- Holds a graphite nozzle, and the thin heat shield over its rim, to a furnace's front ring. Undone at every refill.
- Measured down from the shield's outer face: shield 0.3 mm and graphite rim 4 mm, both with 2.9 mm holes; then a tantalum ring 4 mm thick, tapped M2.5 right through.
- Live heater wire lies 11.6 mm down.
- On top, the shield is flat from 2.5 mm inward of the screw's axis to 3.1 mm outward. The space above is open for a driver, but the product's length allows only some 40 mm.
- Pull: 130 N at worst, when a stuck valve is forced open.
- Up to 900 °C at 1e-10 mbar.
- 120 pieces a year.

At 900 °C steel would creep, and a tantalum screw could gall in the tantalum ring. Molybdenum is strong when hot and is a different metal from the thread it runs in. At 120 a year the screws are turned from bar.

The shank is 8 mm long. It passes 4.3 mm of shield and rim, and gives 3.7 mm in the ring without coming out behind, so it stays well clear of the live wire. The 130 N pull makes about 45 MPa at the 1.9 mm thread root.

The head is 4.5 mm across, which stays on the flat part of the shield and covers the 2.9 mm hole. It is 3 mm high, so a driver slot 0.6 mm wide and 1 mm deep leaves 2 mm of solid head beneath it. A plain slot takes one pass of a saw and is easily cleaned of deposit. The thread has a relief under the head.

The model, in FreeCAD:

```python
"""Rim screw."""

import FreeCAD as App
import Part
from FreeCAD import Vector

PITCH = {2: 0.4, 2.5: 0.45, 3: 0.5, 4: 0.7}  # metric coarse
EDGE = 0.5  # broken edges
RIM_HEAD_D = 4.5
RIM_HEAD_H = 3
SLOT_W = 0.6
SLOT_DEPTH = 1
RIM_SCREW_L = 8
HEAD_D = 9


def section(*corners):
    """The half section of a round piece, from (diameter, z) corners."""
    points = [Vector(d / 2, 0, z) for d, z in corners]
    return Part.Face(Part.makePolygon(points + points[:1]))


def relief(pitch):
    return max(2 * pitch, 1.1)


def stud(d, pitch, shoulder, tip):
    """A male thread from its relief at the shoulder to its chamfered tip."""
    way, root = 1 if tip > shoulder else -1, d - 1.3 * pitch
    start = shoulder + way * relief(pitch)
    return [(root, shoulder), (root, start), (d, start), (d, tip - way * 0.65 * pitch), (root, tip)]


def driver_slot(z):
    return Part.makeBox(HEAD_D, SLOT_W, SLOT_DEPTH, Vector(-HEAD_D / 2, -SLOT_W / 2, z - SLOT_DEPTH))


profile = section((0, RIM_HEAD_H), (RIM_HEAD_D - 2 * EDGE, RIM_HEAD_H), (RIM_HEAD_D, RIM_HEAD_H - EDGE), (RIM_HEAD_D, 0),
                  *stud(2.5, PITCH[2.5], 0, -RIM_SCREW_L), (0, -RIM_SCREW_L))
screw = profile.revolve(Vector(0, 0, 0), Vector(0, 0, 1), 360)
screw = screw.cut(driver_slot(RIM_HEAD_H))

result = screw
Part.show(result)
```
